A shaft collar, 38 mm across and 4.976 mm thick, turns at up to 60,000 rpm between two thrust plates; design the ring that holds these apart, so that 0.012 mm of air stays on each side of the collar however hard the screws are tightened. The plates are 51 mm across and carry flush bronze pads of 39.9 mm, which air at 0.55 MPa tries to push out. On a 22.5 mm radius, anticlockwise from 3 o'clock seen from the blade, they have M3 screws at 30, 75, 105, 135, 210, 260 and 330°, holes for 2 mm dowels fixed in the ring at 45 and 225°, a supply duct to be carried across at 298°, and outlets for the collar's spent air at 90 and 272°; outside are water and silicon slurry, and the yearly need is 1,500.

Thickness is what matters here: 4.976 + 2 × 0.012 = 5.000 mm. The screws clamp plates and ring solid, so their torque doesn't set the film. The ring is turned from stainless 303, for the wet nose, and both faces are lapped, since an error of a few micrometres would be a large share of the film.

The 39 mm bore clears the collar by 0.5 mm all round. It also overlaps each pad's rim by 0.45 mm, so a pad can't leave its plate even if the glue lets go. Two slots, 3 mm wide, run from the bore out to the plates' outlets. Without them spent air would build up round the collar and take pressure difference from the films.

The supply duct is a 2.05 mm hole with a recess 4.2 mm wide and 0.75 mm deep in each face for an O-ring of 1 mm cord. The dowel holes are 2.0 mm, to hold the pins fast.

CAD program (OpenSCAD, mm):

```openscad
// Spacer ring.

$fn = 96;
eps = 0.01;

supply = 90;
front_vent = 272;
front_feed = 298;
duct_d = 2.05;
duct_seat_d = 4.2;
duct_seat_depth = 0.75;
nose_d = 51;
spacer_t = 5;
stack_r = 22.5;
stack_hole = 3.2;
// all seven screws pass through this ring; the two of cover_angles also hold a cover on the front plate
stack_angles = [30, 75, 135, 210, 260];
cover_angles = [105, 330];
dowel_d = 2;
dowel_angles = [45, 225];
exhaust_d = 3;
spacer_bore = 39;

module polar(r, angle) {
    rotate(angle) translate([r, 0]) children();
}

module notch(angle) {
    hull()
        for (r = [stack_r - 2 * exhaust_d, stack_r])
            polar(r, angle) circle(d = exhaust_d);
}

module ring_profile() {
    difference() {
        circle(d = nose_d);
        circle(d = spacer_bore);
        for (angle = concat(stack_angles, cover_angles))
            polar(stack_r, angle) circle(d = stack_hole);
        for (angle = dowel_angles)
            polar(stack_r, angle) circle(d = dowel_d);
        for (angle = [supply, front_vent])  // the collar's room vents forward through these notches
            notch(angle);
        polar(stack_r, front_feed) circle(d = duct_d);
    }
}

difference() {
    linear_extrude(spacer_t) ring_profile();
    polar(stack_r, front_feed)
        for (z = [-eps, spacer_t - duct_seat_depth])
            translate([0, 0, z])
                cylinder(d = duct_seat_d, h = duct_seat_depth + eps);
}
```
